Air slots in an instrument's side wall open toward a hot boiler and wiring. This part goes behind them so that dropped wire ends and probes stay out.
- Slots: five, each 44 × 4.8 mm, one above the other at 12.7 mm pitch, in a flat wall.
- It fits on the wall's inner face, centred on the slots. Flat wall available: 110 mm wide, 100 mm high. Depth available: 4 mm.
- Stop a wire of 1.5 mm.
- Leave at least 450 mm² open for air in total.
- Near a boiler at 275 °C, so warm and dry; it carries no load.
- It should look dark through the slots.

Loose gauze frays and needs a frame, so I punch a flat sheet: 304 stainless, 0.5 mm thick, blackened.

The holes are 3 × 1 mm, and the 1 mm width stops the wire. They sit only behind the slots, twelve by three for each, at 3.7 × 1.7 mm pitch. Such a field measures 43.7 × 4.4 mm and just fits a slot, and 0.7 mm webs keep the sheet in one piece. Five fields open 540 mm², above the 450 asked for.

The sheet is 60 × 70 mm. That leaves 8 mm of plain metal beside the slots and about 7 mm above and below, enough for a bead of heat-proof silicone. With no load to carry, glue saves holes and screws in the visible wall.

The part in CadQuery (millimetres):

```python
"""Screen."""

import cadquery as cq

SLOTS = 5
SLOT_PITCH = 12.7
SCREEN_W, SCREEN_H, SCREEN_T = 60, 70, 0.5
MESH_HOLE, MESH_PITCH, MESH_COUNT = (3, 1), (3.7, 1.7), (12, 3)

part = cq.Workplane("XY").box(SCREEN_W, SCREEN_H, SCREEN_T, centered=(True, True, False))
mesh = cq.Workplane("XY").rarray(*MESH_PITCH, *MESH_COUNT).rect(*MESH_HOLE).extrude(SCREEN_T)

for i in range(SLOTS):
    part = part.cut(mesh.translate((0, (i - (SLOTS - 1) / 2) * SLOT_PITCH, 0)))

result = part
```
